- Holds one end of a chain sheave's pin at the top of a stacker's mast. Two plates flank each of two sheaves: 400 a year.
- Datum: the sheave's axis.
- Welded under a steel top plate whose underside is 77.1 mm above the axis.
- Pin: 25 mm, fixed, with a head at one end and a circlip at the other. The sheave turns on bearings; it is 126 mm in diameter and takes 50 mm between the plates with its shims.
- The two chain strands pull the sheave straight down with 14.9 kN. The chain runs off centre, so the nearer plate gets 61%, or 9.1 kN.
- Both plates of a pair must line up after welding, or the pin will not go in.

The pull hangs on the metal under the pin, so that is where the plate must hold. It reaches 34 mm below the axis, which leaves 21.5 mm under the hole. In 12.7 mm S355 the 9.1 kN then shears that metal at 17 MPa, and the pin presses on its hole with 29 MPa. The fixed pin needs no bush.

The sides widen upward from 76 to 110 mm. The wide top gives a long weld and keeps the hanger from rocking in the chain's plane. The lower corners are rounded to 25 mm, because no force passes there.

Laser cutting suits a flat shape at this number. The hole is left small at first and reamed to 25 mm in line with its partner once both plates are welded in, since welding would pull finished holes out of line. The outline is the same on both sides of the axis, so one piece fits all four places. The edges are tumbled.

CAD program (OpenSCAD, mm):

```openscad
// Sheave hanger. Drawn about the sheave's axis.

$fn = 96;

PLATE_13 = 12.7;
PLATE_16 = 15.88;
MAST_H = 1965;
INNER_TOP = MAST_H - PLATE_16;
SHEAVE_Z = 1872;
SHEAVE_BEARING = [25, 62, 17];

top = INNER_TOP - SHEAVE_Z;
top_x = 55;       // half width at the top
foot_x = 38;      // half width at the foot, to the sharp corner
foot_y = -34;
foot_r = 25;
eps = 0.01;

// The angle inside the foot's corners, and the centre of their rounding
foot_angle = 180 - atan2(top - foot_y, top_x - foot_x);
round_x = foot_x - foot_r / tan(foot_angle / 2);

module outline() {
    hull() {
        polygon([[-top_x, top], [0, 0], [top_x, top]]);
        for (x = [-round_x, round_x])
            translate([x, foot_y + foot_r]) circle(r = foot_r);
    }
}

module hanger() {
    difference() {
        linear_extrude(PLATE_13) outline();
        translate([0, 0, -eps])
            cylinder(d = SHEAVE_BEARING[0], h = PLATE_13 + 2 * eps);
    }
}

hanger();
```
